Each suction pad of a glass lifter hangs under a 60 mm square tube and must rock 9° either way along the tube. Design the bracket between them; a lifter has six, so 600 a year.

Datum: the centre of the pad's flat back. The pad has four M8 threads on an 88 mm square and a hose fitting 98 mm out, to one side of the tube. The tube's underside is 24 mm above the back. An 11.9 mm pin passes through the tube, square to its length, 54 mm up; the length between its head and its locking pin is 73 mm. A rubber buffer, 35 mm across and 20 mm high, is glued to your part and presses on the tube to keep the pad square.

The pad's share of the pane is 820 N, in any direction, and double that in test.

The bracket has to straddle the tube and bolt down outside it, so I fold it from one laser-cut blank of 5 mm S500MC: a base with two upright ears.

The ears stand 62 mm apart, which gives the tube 1 mm a side. Over their outsides they measure 72 mm, which fits the pin's 73 mm. They are 48 mm wide and 68 mm high. If one ear takes all the sideways load at pin height, it is stressed most at the foot of its fold, 51.5 mm below the pin: 820 x 51.5 / 200 = 211 MPa. The test load brings 422 MPa, which is 67 MPa over the yield of S355, so an ear of that steel could stay bent after the test. Ears of 6 mm would measure 74 mm over their outsides, too much for the pin. So the steel is S500MC, which yields at 500 MPa and leaves 78 MPa in the test. At this thickness it needs an inside radius of 1.5 times the thickness, and the folds have that: 7.5 mm.

The base is an H, 120 x 120 mm: two 32 mm bars carry the M8 bolts, and a 46 mm web joins them and seats the buffer. Slits 4 mm wide between ears and bars let the ears fold without dragging the bars. The base is 5 mm thick, so the buffer has 19 mm of room and is preloaded by 1 mm.

The 12.2 mm pin holes are drilled in line after folding, because bends vary.

CAD program (CadQuery, mm):

```python
"""Pad carrier."""

import cadquery as cq

CLEAR = {3: 3.4, 4: 4.5, 5: 5.5, 8: 9}
OUTER = (60, 4, 8)
TUBE = OUTER[0]
PIN_HOLE = 12.2
PAD_BACK = -24
PAD_BOLTS = 88
# Steel S500MC: S355 would yield in the test; the inside radius is the least this steel folds to at 5 mm
CARRIER_T, CARRIER_R, BAR_W, EAR_W, EAR_GAP, EAR_H, WEB_W = 5, 7.5, 32, 48, 62, 68, 46
PAD_PIVOT = TUBE / 2 - PAD_BACK


def carrier_base():
    """Two bars for the bolts and the web between them; the slits free the ears."""
    slit = (PAD_BOLTS - BAR_W - EAR_W) / 2
    web = cq.Workplane("XY").rect(PAD_BOLTS, WEB_W).extrude(CARRIER_T)
    return (
        cq.Workplane("XY")
        .rarray(PAD_BOLTS, 1, 2, 1)
        .slot2D(PAD_BOLTS + BAR_W, BAR_W, 90)
        .extrude(CARRIER_T)
        .union(web)
        .faces(">Z")
        .workplane(origin=(0, 0, 0))
        .rarray(EAR_W + slit, WEB_W, 2, 2)
        .hole(slit)
        .faces(">Z")
        .workplane(origin=(0, 0, 0))
        .rarray(PAD_BOLTS, PAD_BOLTS, 2, 2)
        .hole(CLEAR[8])
    )


outer, heel = EAR_GAP / 2 + CARRIER_T, CARRIER_R + CARRIER_T

gap = (
    cq.Workplane("XY", origin=(0, 0, CARRIER_T))
    .box(EAR_W, EAR_GAP, EAR_H - CARRIER_T, centered=(True, True, False))
    .edges("|X and <Z")
    .fillet(CARRIER_R)
)
ears = (
    cq.Workplane("XY")
    .box(EAR_W, 2 * outer, EAR_H, centered=(True, True, False))
    .edges("|X and <Z")
    .fillet(heel)
    .cut(gap)
)
pin = (
    cq.Workplane("XZ", origin=(0, 0, PAD_PIVOT))
    .circle(PIN_HOLE / 2)
    .extrude(2 * outer, both=True)
)

result = (
    carrier_base()
    .union(ears)
    .edges("|Y and >Z")
    .fillet(3)
    .cut(pin)
)
```
